- Holds the drink, 0 to 100 °C, in a vacuum-insulated bottle; 1.5 bar acts outward. People drink from its rim.
- Heights from the table, diameters in mm. The rim is at 225.
- Shell around it (304, 0.4 thick): 72.2 inside up to 145, 71 at 179, 67.7 at 190, 59 at 200, 47.7 at 218 and 46.9 from 219. Keep 2 mm clear below the neck.
- The shell's rim has a 43.2 bore from 222.8 to 223.7, then rounds outward. Its neck, 47.7 outside down to 219, must be covered.
- Bottom cup: 66.0 bore, with a seat at 32.
- Plug: nose at 205; thread 39 over crests, 36 core, 4 pitch, single right-hand, ridge centre rising from 208 to 216. Its flange lands on the rim.
- Gasket on the plug: 41.5 outside, lower edge at 220, corners of 1 mm radius; wants 15 to 30% squeeze on its 2.8 mm section.
- At least 600 ml below the plug, of which the bottom cup holds 43 ml up to its seat; mouth 33 clear.
- 100,000 a year.

Little heat may climb the neck, so the wall is thin 304: 0.4 mm, electropolished. The pressure stresses the body to only 0.15 × 32.6 / 0.4 = 12 MPa.

It starts as 66 mm welded tube, 3.1 mm clear of the shell, and is necked in six dies to a 40 mm bore. A rounded ridge is rolled 1.5 mm inward for 1.75 turns. It overlaps the plug's thread by 1.0 mm a side and leaves 37 mm clear. Both its ends sink into the wall over 60°, so there is no step to trap dirt.

Above the thread, a cone at 30° from the axis widens the bore to 42.4 mm. It presses about 0.5 mm into the gasket, or 18%.

The mouth passes straight up through the shell's rim and is welded there. The lip is then rolled out and 6 mm down over the neck, a stretch of 12%, which puts the cut edge well below the rim.

The model, in FreeCAD:

```python
"""Liner."""

import math
import FreeCAD as App
import Part
from FreeCAD import Vector

SHEET = 0.4  # one gauge of stainless tube and strip
NECK_R = 24.25
MOUTH_Z = 225
SLOPE = 30  # of the gasket's conical seat, from the axis
SLANT = math.tan(math.radians(SLOPE))
BAND_H, LIP_EDGE = 6, 1.25  # the liner's lip, turned down over the neck
LINER_R, LINER_SHOULDER_Z, LINER_NECK_Z = 33, 189, 205
LINER_FOOT_Z = 32
MOUTH_R = 21.2
MOUTH_H = 2.5
BORE_R = 20
SEAT_H = MOUTH_H + (MOUTH_R - BORE_R) / SLANT  # where the gasket's conical seat ends
CORE_R = 18
PITCH, THREAD_DEPTH, FLANK, CREST_EDGE, ROOT_EDGE = 4, 1.5, 30, 0.6, 0.8
PITCH_R, TOOTH_W = (BORE_R + CORE_R) / 2, 1.7  # 0.5 of radial play, for the plug swells when hot
LINER_TURNS = 1.75
THREAD_Z = -17
RUN_OUT = 60  # degrees over which each end of a thread sinks into its wall
RIDGE_Z = MOUTH_Z + THREAD_Z + TOOTH_W + 0.02  # the shut plug's thread bears up against the liner's
LINER = [  # its wetted face
    (NECK_R, MOUTH_Z - BAND_H, 0),
    (NECK_R, MOUTH_Z, LIP_EDGE),
    (MOUTH_R, MOUTH_Z, LIP_EDGE),
    (MOUTH_R, MOUTH_Z - MOUTH_H, 0.8),
    (BORE_R, MOUTH_Z - SEAT_H, LIP_EDGE),
    (BORE_R, LINER_NECK_Z, 5),
    (LINER_R - SHEET, LINER_SHOULDER_Z, 20),
    (LINER_R - SHEET, LINER_FOOT_Z, 0),
]


def skin(rows, lift=0):
    """The line through the rows, with its corners rounded, moved to its left by lift.

    Its points are the start, three for the arc at each corner, and the end.
    """
    corners = [Vector(r, 0, z) for r, z, _ in rows]
    ways = [(b - a).normalize() for a, b in zip(corners, corners[1:])]
    left = lambda way: Vector(-way.z, 0, way.x) * lift
    points = [corners[0] + left(ways[0])]
    for corner, row, u, v in zip(corners[1:], rows[1:], ways, ways[1:]):
        edge, half = row[2], u.getAngle(v) / 2
        setback = edge * math.tan(half)
        inward = (v - u).normalize()
        points += [
            corner - u * setback + left(u),
            corner + inward * (edge / math.cos(half) - edge) + left((u + v).normalize()),
            corner + v * setback + left(v),
        ]
    points.append(corners[-1] + left(ways[-1]))
    return points


def trace(points):
    """The edges through the points of a skin."""
    edges = []
    last = points[0]
    for start, middle, end in zip(points[1::3], points[2::3], points[3::3]):
        edges.append(Part.LineSegment(last, start).toShape())
        edges.append(Part.Arc(start, middle, end).toShape())
        last = end
    edges.append(Part.LineSegment(last, points[-1]).toShape())
    return edges


def pressing(rows):
    """A round wall of sheet, which lies to the left of its skin."""
    front, back = skin(rows), skin(rows, SHEET)
    edges = [Part.LineSegment(back[0], front[0]).toShape()] + trace(front)
    edges += [Part.LineSegment(front[-1], back[-1]).toShape()] + trace(back[::-1])
    return Part.Face(Part.Wire(edges)).revolve(Vector(0, 0, 0), Vector(0, 0, 1), 360)


def thread(wall_r, way, z, turns, thinner=0):
    """A ridge with round crest and roots that starts on +Y at height z, and runs out at both ends.

    It stands outward (way 1) or inward (-1) on the wall; thinner gives the hollow back of a rolled ridge.
    """
    flank = math.radians(FLANK)
    half = lambda r: TOOTH_W / 2 - thinner / math.cos(flank) - way * (r - PITCH_R) * math.tan(flank)
    crest_r, root_r, back_r = (wall_r + way * (rise - thinner) for rise in (THREAD_DEPTH, -0.03, -0.3))
    foot = PITCH / 2 - 0.05
    side = [(root_r, foot, 0), (root_r, half(root_r), ROOT_EDGE + thinner), (crest_r, half(crest_r), CREST_EDGE - thinner)]
    rows = side + [(r, -h, edge) for r, h, edge in reversed(side)]
    face = skin(rows)
    top, bottom = Vector(back_r, 0, foot), Vector(back_r, 0, -foot)
    section = Part.Wire(
        Part.makePolygon([top, face[0]]).Edges
        + trace(face)
        + Part.makePolygon([face[-1], bottom, top]).Edges
    )

    end = round(360 * turns)
    sunk = lambda angle: (THREAD_DEPTH + 0.1) * max(0, 1 - min(angle, end - angle) / RUN_OUT) ** 2
    sections = [
        section.translated(Vector(-way * sunk(angle), 0, z + PITCH * angle / 360)).rotated(
            Vector(0, 0, 0), Vector(0, 0, 1), 90 + angle
        )
        for angle in range(0, end + 1, 15)
    ]
    return Part.makeLoft(sections, True, False, False, 8)


liner = (
    thread(BORE_R, -1, RIDGE_Z, LINER_TURNS)
    .common(Part.makeCylinder(BORE_R + SHEET / 2, MOUTH_Z))
    .fuse(pressing(LINER))
    .cut(thread(BORE_R, -1, RIDGE_Z, LINER_TURNS, thinner=SHEET))
)

result = liner
Part.show(result)
```
